Two of these go on every planet pin of a gearbox, one at each end of the planet, so 30,000 a year. They keep the needles in and stop the planet from rubbing on its neighbours.

Distances are from the pin's axis. The pin's radius is 3.25 mm. The needles run between 3.25 and 4.25 mm, and their ends touch the washer. The planet's flat end face starts at 4.56 mm, outside its bore's chamfer. On the far side the washer rests on a steel disc, or on a pin head of 4.25 mm radius. The sun's tooth tips pass 5.75 mm from the axis and must not be touched.

Each washer may take up at most 0.5 mm along the pin. It floats in grease while the planet spins at up to 13,300 rpm; endwise load is small.

At 30,000 a year, and with needle ends rubbing on it, this wants to be a plain ring punched from strip that is already hard. Spring steel of 0.46 mm fits the 0.5 mm allowed and needs no heat treatment afterwards, so it stays flat. One compound die pierces and blanks it together, which keeps hole and rim concentric; tumbling takes off the burr.

The bore is 6.6 mm, 0.1 mm over the pin, so the washer floats but stays centred. The outside is 10.5 mm. That reaches 0.69 mm past the planet's chamfer, enough to guide its face, and still clears the sun's teeth by 0.5 mm, or 0.4 mm with the washer pushed over on the 6.4 mm neck under the pin's head.

The model, in CadQuery:

```python
"""Thrust washer."""

import cadquery as cq

PIN_D = 6.5  # h5 raceway of the needles
THRUST_BORE = PIN_D + 0.1
THRUST_D = 10.5
THRUST_T = 0.46  # hard strip, 26 gauge

result = (
    cq.Workplane("XY")
    .circle(THRUST_D / 2)
    .circle(THRUST_BORE / 2)
    .extrude(THRUST_T)
)
```
